The fixed half of the right knee in a powered walking exoskeleton. An upright shaft from the thigh turns the shin through bevel gears. Datum: the knee axis where it crosses the upright axis; x points outward.

- Thigh block above: 20 mm bore from 88 to 104 mm high, then 19.4 mm. The shank is glued in, and 4 mm pins enter front and rear at 93 mm.
- Upright axis: a 10 mm shaft in two needle bearings, 14 mm outside, below a 19 mm gear at 111 mm and that gear's 1 mm thrust washer. The shaft's pinion, 26.4 mm across, lies 19 to 28 mm high under a 1 mm thrust washer.
- Knee axis: a 32 × 7 mm bearing from x = -14; a bevel wheel 55 mm across at x = 8 to 16; a lid with a 56 mm spigot, seated at x = 17. Four M3 screws hold the lid on a 62.5 mm circle: 42° behind the top, and 42°, 90° and 138° in front of it.
- Plastic covers: a gear shield between arm and wheel, glued on a ledge at x = 5.9; a drum round the case, its inner part held by two M3 screws in the rim at x = -11, one in front and one 30° above the rear.
- Shin arm: 20 mm wide with a 29 mm hub, x = ±5.5, swinging from straight to 105° rearward. Stop it 1° beyond each end.
- Loads: 54 Nm bending at the pins at the drive's 2 s peak, 17 Nm at its rated torque.
- Greased gears; 60 a year.

Bending is highest where the knee hangs from the thigh, so housing and hollow shank are one piece, with no joint between them. It is milled from 7075-T6, and the shank is then turned and reamed.

The block and the needle bearings set the shank at 20 mm outside and 14 mm inside. The two pin holes lie in the most stressed fibres and leave a section modulus of about 423 mm³: 54 Nm gives 130 MPa, against a yield near 460. At the edges of the holes the stress peaks near three times the plain tube's 91 MPa, at about 270 MPa. That is still below yield, but 54 Nm may come only as an occasional peak: from zero at every step it would equal 180 MPa fully reversed, above the alloy's fatigue strength of about 160. The rated 17 Nm gives about 85 MPa there, which the shank stands at every step, even fully reversed. The shank meets a flat roof, 5.4 mm thick, with a 4 mm fillet.

The housing is 69 mm across, with a 56 mm cavity that opens outward, so bearing, arm and wheel go in from one side. Its wall is cut away from x = -6 to the open face over the arm's sweep. The two ends of that wall are the hard stops, which saves separate pins. A pocket 28 mm wide clears the pinion.

CAD program (build123d, mm):

```python
"""Right knee case. It is drawn as the left one, with y rearward, and mirrored at the end: in the result y points forward."""

import functools
from math import atan2, cos, degrees, radians, sin
from build123d import *

KNEE_RANGE = (0, 105)
OVERRUN = 1
ROD_D = 20
LEAD_IN = 0.4
SLIP = 0.04
PLAY = 0.1
CUP_PRESS = 0.025
PITCH = {3: 0.5, 4: 0.7, 5: 0.8, 6: 1.0}
HK1010 = (10, 14, 10)
PINION_Z, WHEEL_Z = (19, 28), (8, 16)  # front and back faces, from the cones' apex
SPUR_FACE = 15
DRUM_D = 72
RIM_SCREW_X = -11
RIM_ANGLES = (30, 180)
CASE_D, CASE_X, CASE_FLOOR, CASE_LEDGE, CAVITY_D, HUB_ROOM = 69, (-15.5, 17), -6, 5.9, 56, 32.4
CASE_FLAT = CASE_D / 2
ROOF_HALF = 15
ROOT_R = 4
POCKET_HALF, POCKET_Z, POCKET_X, POCKET_R = 14, (18.2, PINION_Z[1] + 1 + PLAY), -13.8, 4  # round the pinion
LID_PCD = 62.5
LID_ANGLES = (-42, 42, 90, 138)
KNEE_FACE, KNEE_SHOULDER = 140, 13  # the underside of a reducer in the thigh, and how far below it the driving gear begins
DRIVER_Z = KNEE_FACE - KNEE_SHOULDER - SPUR_FACE
SPUR_Z = DRIVER_Z - 1  # the driven gear reaches lower, so that the driver's teeth pass over its thrust washer
ROD_TOP, SHANK_STEP, SHANK_END_D, SHANK_PIN_Z, CROSS_PIN = SPUR_Z - 1 - PLAY, 104, 19.4, 93, 4  # the gear passes the shank's seat
SHANK_STEPS = [(ROD_D - SLIP, SHANK_STEP), (SHANK_END_D - SLIP, ROD_TOP)]
WHEEL_WASHER = 1
SHIM = 0.5
KNEE_BEARINGS = (-14, WHEEL_Z[1] + WHEEL_WASHER + SHIM)  # a 6804 and a 6902 begin here
DOWN = (Align.CENTER, Align.CENTER, Align.MAX)


def facing(axis, at):
    """The plane at that coordinate whose normal is the axis ("+X", "-Z", ...)."""
    plane = {"X": Plane.YZ, "Y": Plane.XZ.reverse(), "Z": Plane.XY}[axis[1]].offset(at)
    return plane if axis[0] == "+" else plane.reverse()


def on(axis, at, points):
    """Places on that plane, each given by its two other coordinates."""
    k = "XYZ".index(axis[1])
    return [Plane(origin=(*p[:k], at, *p[k:]), z_dir=facing(axis, at).z_dir).location for p in points]


def polar(r, angle):
    return r * cos(radians(angle)), r * sin(radians(angle))


def bore(places, d, depth, lead_in=0.0):
    with Locations(*places):
        Cylinder(d / 2, depth, align=DOWN, mode=Mode.SUBTRACT)
        if lead_in:
            Cone(d / 2, d / 2 + lead_in, lead_in, align=DOWN, mode=Mode.SUBTRACT)


def tapped(places, m, depth):
    """A blind thread, drilled three pitches deeper."""
    bore(places, m, depth)
    bore(places, m - PITCH[m], depth + 3 * PITCH[m])


def shaft_outline(start, steps):
    """(r, z) along a stepped shaft, with a lead-in on every outer corner that has room for one."""
    points, radii = [], [0, *(d / 2 for d, _ in steps), 0]
    for k, (d, end) in enumerate(steps):
        r = d / 2
        points += [(r - LEAD_IN, start), (r, start + LEAD_IN)] if r - radii[k] > 2 * LEAD_IN else [(r, start)]
        points += [(r, end - LEAD_IN), (r - LEAD_IN, end)] if r - radii[k + 2] > 2 * LEAD_IN else [(r, end)]
        start = end
    return points


def spin(points):
    """Revolves an (r, z) outline about z."""
    with BuildSketch(Plane.XZ) as half:
        Polygon(*points, align=None)
    revolve(half.sketch, Axis.Z)


def round_root(part, d, z, r):
    """Fillets the corner in which a shank of that diameter meets its shoulder at z."""
    fillet([e for e in part.edges().filter_by(GeomType.CIRCLE) if abs(e.radius - d / 2) < SLIP and abs(e.arc_center.Z - z) < SLIP], r)


def arm_sweep(margin=0.0):
    """What the shin arm sweeps from stop to stop, seen along the knee axis."""
    a, b, half = KNEE_RANGE[0] - OVERRUN - 90, KNEE_RANGE[1] + OVERRUN - 90, ROD_D / 2 + margin
    edge = lambda angle, side, r: Vector(*polar(r, angle)) + Vector(*polar(half, angle + 90 * side))
    with BuildSketch() as swept:
        Polygon((0, 0), edge(a, -1, 0), edge(a, -1, DRUM_D), polar(DRUM_D, (a + b) / 2), edge(b, 1, DRUM_D), edge(b, 1, 0), align=None)
    return swept.sketch


def lid_holes(angles):
    return [polar(LID_PCD / 2, 90 + a) for a in angles]


def rim_places(r, angles):
    """Places on the case's rim, for the drum's screws; the angle counts from the rear upward."""
    return [Plane(origin=(RIM_SCREW_X, *polar(r, a)), x_dir=(1, 0, 0), z_dir=(0, *polar(1, a))).location for a in angles]


SHANK_PINS = lambda y: on("-Y", -y, [(0, SHANK_PIN_Z)]) + on("+Y", y, [(0, SHANK_PIN_Z)])


def pinion_pocket(x):
    with BuildSketch(facing("+X", x)) as pocket:
        with Locations((0, sum(POCKET_Z) / 2)):
            RectangleRounded(2 * POCKET_HALF, POCKET_Z[1] - POCKET_Z[0], POCKET_R)
    return pocket.sketch


def case_outline(x, d):
    """A round with two shoulders that run up to the flat under the shank."""
    corner = (ROOF_HALF * d / CASE_D, d / 2)
    side = [polar(d / 2, 90 - 2 * degrees(atan2(*corner))), corner]
    with BuildSketch(facing("+X", x)) as outline:
        with BuildLine():
            roof = Polyline(*side, *((-y, z) for y, z in side[::-1]))
            ThreePointArc(roof @ 1, (0, -d / 2), roof @ 0)
        make_face()
    return outline.sketch


@functools.cache
def make_left_knee_case():
    with BuildPart() as case:
        extrude(case_outline(CASE_X[0], CASE_D), CASE_X[1] - CASE_X[0])
        spin([(0, CASE_FLAT), (SHANK_STEPS[0][0] / 2, CASE_FLAT), *shaft_outline(CASE_FLAT, SHANK_STEPS)[2:], (0, ROD_TOP)])
        round_root(case, SHANK_STEPS[0][0], CASE_FLAT, ROOT_R)
        bore(on("+X", CASE_X[1], [(0, 0)]), CAVITY_D, CASE_X[1] - CASE_LEDGE)
        with BuildSketch(facing("+X", CASE_FLOOR)):
            Circle(HUB_ROOM / 2)
            add(arm_sweep())
        extrude(amount=DRUM_D, mode=Mode.SUBTRACT)
        extrude(pinion_pocket(POCKET_X), DRUM_D, mode=Mode.SUBTRACT)
        floor = on("+X", CASE_FLOOR, [(0, 0)])
        bore(floor, 32, CASE_FLOOR - KNEE_BEARINGS[0])  # 6804 seat
        bore(floor, 28, 12)
        bore(on("+Z", ROD_TOP, [(0, 0)]), HK1010[1] - CUP_PRESS, ROD_TOP - POCKET_Z[1])
        bore(SHANK_PINS(ROD_D / 2), CROSS_PIN + PLAY, 5)
        tapped(on("+X", CASE_X[1], lid_holes(LID_ANGLES)), 3, 8)
        tapped(rim_places(CASE_D / 2, RIM_ANGLES), 3, 6)
    return case.part


part = make_left_knee_case()

with BuildPart() as mirrored:
    add(part)
    mirror(about=Plane.XZ, mode=Mode.REPLACE)

result = mirrored.part
```
